- Needed: 1,000,000 a year, for roofs inland, 25 years without care.
- The piece bridges the gap between two solar modules and presses both frames down when a central bolt is tightened. It also spaces the modules.
- Heights are from the frame tops, widths from the middle of the gap.
- Frames: the gap may be 20 mm wide at most, and one module may sit 2 mm off. Cover 8 to 15 mm of each frame, over at least 35 mm along it. The frame's outer wall, 2 mm thick, carries the force.
- Bolt: M8 socket head, 13 mm across and 8 mm high, turned from above with a 6 mm key. Under it lies a spring washer, 12.7 mm across and 2 mm high when pressed flat. The washer's seat is 8 mm below the frame tops.
- Nothing may stand more than 5 mm above the frames.
- Bolt force: 9.4 kN, half to each frame.

A T section does both jobs: the stem spaces the modules and the wings press on them. It is constant along its length, so I extrude it in 6061-T6, anodise full lengths and saw at 40 mm.

The head and washer need a 14 mm counterbore. With 2 mm of wall each side the stem becomes 18 mm wide, inside the 20 mm gap. The bore is 12 mm deep, which sinks the head 2 mm below the top, and a 6 mm floor remains under the washer. The 8.4 mm hole keeps the head off the bore's wall. The washer covers this hole, so rain can only seep out through the washer's split.

The wings reach 12 mm over each frame and stand 4 mm above it. With a module 2 mm off, the frame's wall pushes 3 mm from the stem. The root is 3.8 mm thick there, under the shallow field on top, and sees 4,690 × 3 / (40 × 3.8² / 6) = 146 MPa, against a yield of 240 MPa. Toward the tips, where little bending is left, the wings thin to a little over 2 mm before their rounded edges.

The part in CadQuery (millimetres):

```python
"""Cap. The foot of its stem is at z = 0, which puts the frame tops at z = 14."""

import cadquery as cq

CAP_LENGTH = 40
CAP_WIDTH = 42
STEM_WIDTH = 18  # sets the gap between the modules
STEM_HEIGHT = 14
WING_THICKNESS = 4  # each wing bears next to the stem, over the outer wall of its frame
CAP_HEIGHT = STEM_HEIGHT + WING_THICKNESS
TOP_WIDTH = 33  # the wings slope away from here
KNEE_WIDTH = 38  # where the slope eases toward the bead at the tip
KNEE_THICKNESS = 2.4
TIP_THICKNESS = 1.9
RECESS_WIDTH = 28  # shallow field between two lands on the top
RECESS_DEPTH = 0.2
RECESS_RAMP = 1.5
BEAD_R = 1.5
BLEND_R = 2
CORNER_R = 0.5  # other rounded corners
BORE_D = 14
BORE_DEPTH = 12
MOUTH_D = 16
CLEARANCE_D = 8.4  # ISO 273 fine: gives the washer a wide seat and keeps the head off the bore's wall


def cap_corners():
    """The T section, as (y, z, corner radius)."""
    half = [
        (STEM_WIDTH / 2, 0, CORNER_R),
        (STEM_WIDTH / 2, STEM_HEIGHT, CORNER_R),
        (CAP_WIDTH / 2, STEM_HEIGHT, CORNER_R),
        (CAP_WIDTH / 2, STEM_HEIGHT + TIP_THICKNESS, BEAD_R),
        (KNEE_WIDTH / 2, STEM_HEIGHT + KNEE_THICKNESS, BLEND_R),
        (TOP_WIDTH / 2, CAP_HEIGHT, BLEND_R),
        (RECESS_WIDTH / 2, CAP_HEIGHT, 0),
        (RECESS_WIDTH / 2 - RECESS_RAMP, CAP_HEIGHT - RECESS_DEPTH, 0),
    ]
    return half + [(-y, z, r) for y, z, r in reversed(half)]


def profile(corners):
    """An extrusion's section with its corners rounded, square to x."""
    points = [(y, z) for y, z, _ in corners]
    outline = cq.Sketch().polygon(points + points[:1])
    for y, z, radius in corners:
        if radius:
            corner = cq.selectors.NearestToPointSelector((y, z, 0))
            outline = outline.vertices(corner).fillet(radius).reset()
    return outline


result = (
    cq.Workplane("YZ")
    .placeSketch(profile(cap_corners()))
    .extrude(CAP_LENGTH / 2, both=True)
    .copyWorkplane(cq.Workplane("XY", origin=(0, 0, CAP_HEIGHT)))
    .cboreHole(CLEARANCE_D, BORE_D, BORE_DEPTH)
    .copyWorkplane(cq.Workplane("XY", origin=(0, 0, CAP_HEIGHT - RECESS_DEPTH)))
    .cskHole(CLEARANCE_D, MOUTH_D, 90)
)
```
